Design the back cover of a toy's push button, 40,000 a year. Measure from the middle of the button's lower end, on its outer back face; left and right, and the sign of x, are as seen from the front, where the plugs go in.

The case is PA6, 15 x 30 mm, and needs closing for good. Its open side has a rebate of 13.6 x 28.6 mm, 0.8 mm deep, starting 1 mm below the back face. Inside are:
- three brass sockets, 4 mm across, at (-4.2, 26.6), (1.1, 26.6) and (4.2, 21.4); their feet end 0.5 mm below the back face, and each plug pushes on them with about 8 N
- a switch whose back lies 1.65 mm below the back face, on a 1.5 mm peg at (0.5, 7.7); it must not lift
- a sliding key at the left edge, centred at 7.7 and 11 mm long, which needs free passage

The button must also mount by its back on a block with standard grooves: 4 mm round, 3 mm mouth, centred 2.2 mm deep.

The cover closes the case, backs the sockets and holds the switch, so no other fixing is needed inside.

It is a 1 mm plate with a lip 14 x 29 mm outside and 0.8 mm deep. That is 0.2 mm a side larger than the rebate, and ultrasonic welding melts this excess into a shear joint. It works because both pieces are PA6. The lip is interrupted where the key slides.

Each socket's foot stands in a seat 4.1 mm wide and 0.5 mm deep, around a 2.9 mm hole, so a plug's push goes into the plate rather than into the socket's press fit. A boss, 3.2 mm across and 0.65 mm high, reaches the switch's back, and its 1.6 mm hole finds the peg.

A mushroom pin in the middle of the back slides into a block's groove. Its undercut needs two slides in the mould; the rest comes from two halves.

CAD program (build123d, mm):

```python
"""Button cover. x and z are the brief's measures across and up; y = 0 is the middle of the button's 7.5 mm thickness, so the outer back face lies at y = 3.75."""

from functools import cache
from build123d import *

GRID = 15
HALF = GRID / 2
GROOVE_AXIS = 2.2
PIN_D, PIN_NECK, PIN_H = 4.06, 2.9, 2.8  # the undercut holds the pin and friction its place; the moulds are cut steel-safe and tuned against gauges to 0.02
RUN = 0.2
WELD = 0.2
WELD_DEPTH = 0.8
EDGE = 0.4
SOCKET_D = 4
SOCKET_LIP = 0.5
SOCKET_MOUTH = 2.9
BUTTON_L, BUTTON_T, BUTTON_WALL, BUTTON_SKIN = 30, 7.5, 1.2, 1
BUTTON_IN = BUTTON_T / 2 - BUTTON_SKIN
BUTTON_SOCKETS = [(-4.2, 26.6), (1.1, 26.6), (4.2, 21.4)]
BUTTON_REBATE = 0.5  # the cover's lip is welded into it
KEY_AT = 7.7
KEY_L = 11
KEY_FLANGE = 0.9
SNAP_SIZE = (6, 4.2, 8)
SNAP_HOLE = 1.6
PLUNGER = (3.5, 2, 1.6)  # free height and section
PLUNGER_SET, KEY_POCKET = 0.8, 1.1  # the key sits so deep on it and holds it 0.8 in: it switches at 0.6 of the key's stroke, and 0.7 of its travel is never used
KEY_BACK = -HALF + BUTTON_WALL + KEY_FLANGE
SNAP_TOP = KEY_BACK - KEY_POCKET + PLUNGER[0] - PLUNGER_SET
SNAP_PEG = (SNAP_TOP + 4.3, KEY_AT)
ON, UNDER = (Align.CENTER, Align.CENTER, Align.MIN), (Align.CENTER, Align.CENTER, Align.MAX)


@cache
def lobe(d, neck, depth=None):
    """Section of a groove or pin, below a face at y = 0."""
    with BuildSketch() as s:
        with Locations((0, -GROOVE_AXIS)):
            Circle(d / 2)
        Rectangle(neck, GROOVE_AXIS, align=(Align.CENTER, Align.MAX))
        if depth:
            Rectangle(2 * d, depth, align=(Align.CENTER, Align.MAX), mode=Mode.INTERSECT)
    return s.sketch


@cache
def pin():
    """The mushroom pin, below a face at z = 0."""
    with BuildPart() as p:
        extrude(Plane.XZ * lobe(PIN_D, PIN_NECK, PIN_H), amount=PIN_D, both=True)
        extrude(Plane.YZ * lobe(PIN_D, PIN_NECK, PIN_H), amount=PIN_D, both=True, mode=Mode.INTERSECT)
    return p.part


@cache
def brick(x, y, z, edge=0):
    """A box between limits; edge rounds its upright edges."""
    with BuildPart() as p:
        with Locations((x[0], y[0], z[0])):
            Box(x[1] - x[0], y[1] - y[0], z[1] - z[0], align=Align.MIN)
        if edge:
            fillet(p.edges().filter_by(Axis.Z), edge)
    return p.part


def span(size, middle=0):
    return middle - size / 2, middle + size / 2


def button_rim(more):
    """The inside of the walls, so much larger all round, as deep as the weld."""
    with BuildPart() as p:
        with BuildSketch(Plane.XZ.offset(-BUTTON_IN)):
            with Locations((0, BUTTON_L / 2)):
                Rectangle(GRID - 2 * (BUTTON_WALL - more), BUTTON_L - 2 * (BUTTON_WALL - more))
        extrude(amount=WELD_DEPTH)
    return p.part


def key_notch():
    return brick((-HALF, 0), span(2 * BUTTON_IN), span(KEY_L + RUN, KEY_AT))


inside = Plane.XZ.offset(-BUTTON_IN)
with BuildPart() as p:
    add(button_rim(BUTTON_REBATE + WELD))  # a lip, for the shear joint
    add([button_rim(0), key_notch()], mode=Mode.SUBTRACT)
    with BuildSketch(inside):
        RectangleRounded(GRID, BUTTON_L, EDGE, align=(Align.CENTER, Align.MIN))
        with Locations(*BUTTON_SOCKETS):
            Circle(SOCKET_MOUTH / 2, mode=Mode.SUBTRACT)
    extrude(amount=-BUTTON_SKIN)
    with Locations(*[inside.location * Pos(x, z) for x, z in BUTTON_SOCKETS]):  # seats for the sockets' feet
        Cylinder((SOCKET_D + RUN / 2) / 2, BUTTON_SKIN - SOCKET_LIP, align=UNDER, mode=Mode.SUBTRACT)
    with Locations(inside.location * Pos(*SNAP_PEG)):  # this boss holds the switch down, and its hole finds the peg
        Cylinder(SNAP_HOLE, BUTTON_IN - SNAP_SIZE[1] / 2, align=ON)
        Cylinder(SNAP_HOLE / 2, GRID, mode=Mode.SUBTRACT)
    with Locations(Location((0, BUTTON_T / 2, BUTTON_L / 2), (90, 0, 0))):
        add(pin())

result = p.part
```
